- The crown of a caster fork: it joins two side plates to the kingpin they swivel on.
- Datum: the kingpin's axis; y points toward the trailing wheel, whose axle is at y = 59.
- Kingpin: 22.06 mm press seat, 9 mm long, with a 34 mm head 4 mm high below.
- Side plates: inner faces at x = ±106, reaching from y = -65 to 95. Each has three M5 clearance holes at y = -45, 15 and 75, 5 mm below its top edge.
- A fixed bearing block stands 2 mm above. Its four M6 cap screws, heads 10 mm across, are driven from below at (±26, 14) and (±26, 44) with the fork in place.
- The tyre's top is 35 mm below the block-side face of the crown.
- Load: 400 N from the wheel, taken as 1 kN over kerbs.
- Outdoors; 20 a year, two a machine.

A flat plate between the sides does the job, laser-cut from 10 mm 6061-T6 to 212 × 160 mm. The thickness comes from its edges: each side plate is screwed into three M5 threads there, and 10 mm leaves 2.5 mm of metal above and below each. It also gives the kingpin's press seat its full length. The 22 mm bore is reamed in a jig, since the press fit needs a closer hole than the laser leaves.

Four 12 mm holes let the block's screws and their 10 mm heads pass through the crown, so the swivel can be bolted up or taken off as a unit.

With 1 kN on the wheel, each side brings 500 N at 106 mm, or 53 N m. Across the kingpin's bore 138 mm of width remains, giving 53 000 / 2300 = 23 MPa. The wheel trails by 59 mm, so each side also twists its half of the plate by 500 N × 59 mm = 29.5 N m, which adds 3 × 29 500 / (138 × 10²) = 6.4 MPa of shear. Together they make √(23² + 3 × 6.4²) = 26 MPa. Clear of the kingpin, that is a ninth of the 240 MPa at which 6061-T6 yields. At the bore the press fit counts for more: 0.06 mm on 22 mm, steel in aluminium, presses with 0.00273 / (1.33 / 69 000 + 0.71 / 193 000) = 119 MPa and stretches the rim as hard, together √3 × 119 = 206 MPa. If the load's stress is three times as high there, its 78 MPa can take the rim past yield and slacken the fit. The kingpin's seat should therefore be turned to 22.04 mm: that makes 137 + 78 = 215 MPa, and still grips with 79 MPa. The plate and the kingpin's head take 14 mm, so 21 mm stay free above the tyre.

The model, in CadQuery:

```python
"""Fork top."""

import cadquery as cq

SIDES = (-1, 1)
PITCH = 0.8
KINGPIN_Y = -29
KINGPIN_PRESS = 22
FORK_GAP = 212
FORK_FRONT = -65
FORK_BACK = 95
FORK_T = 10
FORK_SCREWS = [-45, 15, 75]
FORK_SCREW = 5
THREAD_DEPTH = 14
DRILL_DEPTH = THREAD_DEPTH + 4 * PITCH

part = (
    cq.Workplane("XY", origin=(0, (FORK_FRONT + FORK_BACK) / 2, 0))
    .box(FORK_GAP, FORK_BACK - FORK_FRONT, FORK_T)
)

block_screws = (
    cq.Workplane("XY", origin=(0, -KINGPIN_Y, 0))
    .rarray(2 * 26, 2 * 15, 2, 2)
    .circle(12 / 2)
    .extrude(FORK_T, both=True)
)
kingpin = cq.Workplane("XY").circle(KINGPIN_PRESS / 2).extrude(FORK_T, both=True)
part = part.cut(block_screws).cut(kingpin)

for s in SIDES:
    for d, depth in [(FORK_SCREW, THREAD_DEPTH), (FORK_SCREW - PITCH, DRILL_DEPTH)]:
        part = part.cut(
            cq.Workplane("YZ", origin=(s * FORK_GAP / 2, 0, 0))
            .pushPoints([(y, 0) for y in FORK_SCREWS])
            .circle(d / 2)
            .extrude(-s * depth)
        )

result = part
```
